This is the fixed half of a drone motor that hangs under its pod; we need 32,000 a year. Depths are in mm down from the pod's floor.

The pod offers four M3 screws on 22 x 16, a 19.5 mm centring hole 1.1 deep, and a slot of 5.4 x 19 at (16.7, -2) for the phase leads, which must pass through. The stator has a 20 mm bore and lies from 9 to 18; its windings reach from 6.5 to 20.5, outside a radius of 19.8. Two 688 bearings, 16 x 5, sit at 4.5 to 9.5 and 15 to 20.

The rotor's 67 mm ring begins at 5.6, and its hub at 20. It turns at up to 4,300 rpm with 37 N of upward thrust, and its torque peaks at 1.4 N m. It moves air through the motor, which needs a way through. Rain must not run into the gap above the ring.

Bearings and stator have to share one axis, or the magnets' gap won't stay even. So one A380 die casting carries all three, and their seats are turned in a single chucking.

A 2.2 mm plate, 67 mm across, lies against the pod, with a 19 mm pilot in the pod's hole. From it a tube goes down to 20 mm. The stator sits on its 19.96 mm outside, against a shoulder at 9 mm. The bearings press into its bore from both ends, with a land between them, and the lower one pushes the 37 N up into that land. About 2 mm of wall remains between bearing and stator.

The plate's rim drops to 5 mm, 0.6 mm short of the rotor's ring, so rain runs off outside. Six vents and the lead slot have 3° of draft. Four bosses give the M3 threads their length.

The part in CadQuery (millimetres):

```python
"""Motor base. Seats two 688 bearings (16 K7) and the stator."""

import math
import cadquery as cq

CAST_STOCK, WINDOW_DRAFT = 0.6, 3
MOTOR_SCREWS = (22, 16)
MOTOR_PILOT_D = 19
PHASE_SLOT = (5.4, 19)
PHASE_SLOT_AT = (16.7, -2)
MOTOR_D = 67
BASE_RIM = -5
STATOR_BORE = 20
STATOR_TOP = -9
BEARING_D = 16
BEARING_WIDTH = 5
BEARING_Z = (-9.5, -20)


def sin(degrees):
    return math.sin(math.radians(degrees))


def cos(degrees):
    return math.cos(math.radians(degrees))


def tan(degrees):
    return math.tan(math.radians(degrees))


def turned(profile):
    """Revolves a profile of (diameter, place on the axis)."""
    return cq.Workplane("XZ").polyline([(d / 2, z) for d, z in profile]).close().revolve(360, (0, 0, 0), (0, 1, 0))


def drafted_sector(inner_d, outer_d, start, arc, foot, top, true_at, draft=0.8):
    """Part of a ring about z, from the angle start, that narrows upward; its sizes hold at the height true_at."""
    wires = []
    for z in (foot, top):
        inset = (z - true_at) * tan(draft)
        angles = [start + arc * (k + 1) / 2 - k * math.degrees(2 * inset / inner_d) for k in (-1, 0, 1)]
        inner, outer = [[(r * cos(a), r * sin(a)) for a in angles] for r in (inner_d / 2 + inset, outer_d / 2 - inset)]
        wires.append(
            cq.Workplane("XY", origin=(0, 0, z))
            .moveTo(*inner[0])
            .threePointArc(inner[1], inner[2])
            .lineTo(*outer[2])
            .threePointArc(outer[1], outer[0])
            .close()
            .val()
        )
    return cq.Workplane(obj=cq.Solid.makeLoft(wires, True))


BASE_FOOT, LAND_D, BASE_PLATE = BEARING_Z[1], 13.6, 2.2
SEAT_D = BEARING_D - 0.01
BASE_BORE = [(BEARING_D + 0.8, 1), (SEAT_D, 0.6), (SEAT_D, BEARING_Z[0]), (LAND_D + 0.6, BEARING_Z[0]), (LAND_D + 0.6, BASE_FOOT + BEARING_WIDTH),
             (SEAT_D, BASE_FOOT + BEARING_WIDTH), (SEAT_D, BASE_FOOT + 0.3), (BEARING_D + 0.6, BASE_FOOT)]
STATOR_SEAT = [(STATOR_BORE - 0.84, BASE_FOOT), (STATOR_BORE - 0.04, BASE_FOOT + 0.4), (STATOR_BORE - 0.04, STATOR_TOP)]


def phase_slot(inset=0):
    width, height = PHASE_SLOT
    return cq.Sketch().rect(width - 2 * inset, height - 2 * inset).vertices().fillet(2.6 - inset).reset()


def base_casting():
    base = turned([
        (BEARING_D - 0.8, 1), (MOTOR_PILOT_D - 0.2, 1), (MOTOR_PILOT_D, 0), (MOTOR_D - 2.5, 0), (MOTOR_D - 0.2, -1.2), (MOTOR_D, BASE_RIM + 2.5), (MOTOR_D, BASE_RIM), (MOTOR_D - 3.4, BASE_RIM),
        (MOTOR_D - 3.8, -BASE_PLATE), (23.4, -BASE_PLATE), (22.8, STATOR_TOP - CAST_STOCK), (STATOR_BORE + 1.4, STATOR_TOP - CAST_STOCK),
        (STATOR_BORE + 0.8, BASE_FOOT), (BEARING_D - 0.8, BASE_FOOT), (BEARING_D - 1.3, BASE_FOOT + BEARING_WIDTH - CAST_STOCK),
        (LAND_D, BASE_FOOT + BEARING_WIDTH - CAST_STOCK), (LAND_D - 0.3, BEARING_Z[0] + CAST_STOCK), (BEARING_D - 1.5, BEARING_Z[0] + CAST_STOCK),
    ])
    base = base.edges("%CIRCLE").filter(lambda e: abs(e.Center().z + BASE_PLATE) < 0.001).fillet(0.8)

    boss = cq.Solid.makeCone(3.3, 3.3 - 5 * tan(2), 5, cq.Vector(0, 0, -1), cq.Vector(0, 0, -1))
    for i, j in ((1, -1), (1, 1), (-1, 1), (-1, -1)):
        at = cq.Vector(i * MOTOR_SCREWS[0] / 2, j * MOTOR_SCREWS[1] / 2, 0)
        base = base.union(cq.Workplane(obj=boss.translate(at)))

    for start in (42, 74, 106):
        for turn in (0, 180):
            base = base.cut(drafted_sector(42 + 6 * (start != 74), 59, start + turn + 3, 26, -BASE_PLATE, 0, 0, WINDOW_DRAFT))

    slot = (
        cq.Workplane("XY", origin=(*PHASE_SLOT_AT, 0))
        .placeSketch(phase_slot(), phase_slot(BASE_PLATE * tan(WINDOW_DRAFT)).moved(cq.Location(cq.Vector(0, 0, -BASE_PLATE))))
        .loft(ruled=True)
    )
    return base.cut(slot)


base = base_casting().cut(
    turned([(0, 1), *BASE_BORE, *STATOR_SEAT, (24, STATOR_TOP), (24, BASE_FOOT - 1), (0, BASE_FOOT - 1)])
)

# M3 threads, through the bosses
result = base.copyWorkplane(cq.Workplane("XY")).rarray(*MOTOR_SCREWS, 2, 2).hole(3, 7)
```
